- Job: a raised stop on the tail boom of a spraying helicopter. One person lifts the tail by the boom to roll the machine on its front wheels, and the hand must not slide down the tube.
- Boom: drawn tube, 30 mm outside diameter, climbing 10° toward the tail. The stop sits about half way along it.
- The boom must not be drilled or notched here.
- Load: about 60 N of lift, and only part of that along the tube.
- The edge must be easy on a bare or gloved hand.
- Outdoors, with rain and crop chemicals.
- 200 a year.

The load is tiny, so the simplest ring will do: a 22 mm length sawn from 35 × 2.5 mm 6061 tube, bored out to 30.2 mm, then tumbled to take the edges off and anodised against the spray.

The tube as bought has a 30.0 mm bore, too tight for the boom and its adhesive. Bored out, the ring is 35 mm outside with a 2.4 mm wall, which leaves a 30.2 mm bore. That slides over the 30 mm boom and leaves 0.1 mm all round for adhesive, so the boom stays undrilled. The outside stands 2.5 mm proud of the boom, enough for a hand to feel and rest against.

Over 22 mm the bond area is π × 30 × 22 = 2,070 mm². Even the full 60 N gives only 0.03 MPa. A split clamp would hold as well, but it would put a screw and two ears under the hand.

CAD program (CadQuery, mm):

```python
"""Boom band."""

import cadquery as cq

BOOM_D = 30


def tube(d, wall, length):
    """Along z from 0."""
    return cq.Workplane("XY").circle(d / 2).circle(d / 2 - wall).extrude(length)


def make_boom_band():
    """The sleeve half way along the boom."""
    return tube(BOOM_D + 5, 2.4, 22)


result = make_boom_band()
```
